On each side of a robot, harnesses must pass the drive wheel from rear to front, above the deck. The same support holds the side screws of the outer covers. Lengths are from the wheel axis, widths from the robot's middle.

- Posts with M5 threads at ±198 mm, 292 mm out; their tops are 172 mm above the floor.
- Cover screws, M5, at ±170 mm, 285 mm out. The covers' tabs rest at 175 mm height.
- The wheel, 180 mm across, reaches 180 mm above the floor and starts 282 mm out. It moves 7 mm up and down.
- The lift frame moves up and down inside 175 mm.
- Up to three bundles of 10 mm run side by side. Two leads to the wheel's motor hang down near the axis, 187 and 213 mm out.
- On the right side, a bundle of 8 mm turns inward at the axis, to cameras in the robot's middle.
- 4,000 a year, the same for left and right if possible.

Posts and cover tabs leave 172 to 175 mm in height, so the rail is a flat 3 mm sheet. I laser-cut it in 5052 aluminium, which needs no coating on its cut edges.

The rail's top is below the top of the wheel, so its middle part must pass inboard: it runs from 243 to 278 mm out and leaves 4 mm to the wheel. Beyond the wheel, ears widen to 300 mm and take in posts and cover screws. These lie only 29 mm apart, so a pull on a cover goes almost straight into a post. The cover holes take clinch nuts.

A finger 48 mm wide reaches in to 181 mm, 6 mm short of the lift frame, and holds the two motor leads from above. Two slots at ±5 mm, 206 mm out, tie the camera bundle on its top. Slots of 6 × 3 mm and the rail's edges take cable ties for three lanes, at ±65 and ±195 mm. The outline is symmetrical about the wheel axis, so one part, turned round, serves both sides.

The model, in CadQuery:

```python
"""Cable rail: x from the wheel axis, y from the robot's middle; z = 0 is its underside, 172 mm above the floor."""

import cadquery as cq

BOTH = (1, -1)
SIDE_FIX = (170, 285)
CLEAR = {3: 3.4, 4: 4.5, 5: 5.5, 6: 6.6, 8: 9, 12: 13.5}
CASTER_Y = 200
OUTLET_AT = 13
RAIL_X = 205
RAIL_Y0 = 243
RAIL_Y1 = 278
RAIL_T = 3
RAIL_POST = (198, 292)
RAIL_EAR_X = 136
FINGER_Y = 181
FINGER_W = 48

CLINCH_HOLE = {3: 4.2, 4: 5.4, 5: 6.4}
LANES, RAIL_TIES, TIE_SLOT = (250, 260, 270), (-195, -65, 65, 195), (6, 3)
FINGER_TIE, DRIVE_TIE_X = FINGER_Y + 25, 17


def tie_slots(points, width, height):
    """Cutters for rounded cable tie slots, one at each point."""
    return cq.Workplane("XY").pushPoints(points).rect(width, height).extrude(RAIL_T).edges("|Z").fillet(1)


def make_cable_rail():
    """Carries the harness past the wheel, the wheel drive's leads under its finger, and the covers' side screws."""
    ear_x, ear_y, end = RAIL_EAR_X, RAIL_POST[1] + 8, RAIL_X
    half = [(FINGER_W / 2, FINGER_Y), (FINGER_W / 2, RAIL_Y0), (end, RAIL_Y0), (end, ear_y), (ear_x, ear_y), (ear_x - 16, RAIL_Y1)]
    lane_ties = [(x, y + 5) for x in RAIL_TIES for y in LANES if y < LANES[-1] or abs(x) > ear_x]
    finger_ties = [(k * 5, FINGER_TIE) for k in BOTH]
    drive_ties = [(k * DRIVE_TIE_X, CASTER_Y + y) for k in BOTH for y in (7 - OUTLET_AT, OUTLET_AT - 7, OUTLET_AT + 7)]
    return (
        cq.Workplane("XY")
        .polyline(half + [(-x, y) for x, y in half[::-1]])
        .close()
        .extrude(RAIL_T)
        .edges("|Z")
        .fillet(5)
        .cut(tie_slots(lane_ties + drive_ties, *TIE_SLOT))
        .cut(tie_slots(finger_ties, *TIE_SLOT[::-1]))
        .pushPoints([(k * RAIL_POST[0], RAIL_POST[1]) for k in BOTH])
        .circle(CLEAR[5] / 2)
        .cutBlind(RAIL_T)
        .pushPoints([(k * SIDE_FIX[0], SIDE_FIX[1]) for k in BOTH])
        .circle(CLINCH_HOLE[5] / 2)
        .cutBlind(RAIL_T)
    )


result = make_cable_rail()
```
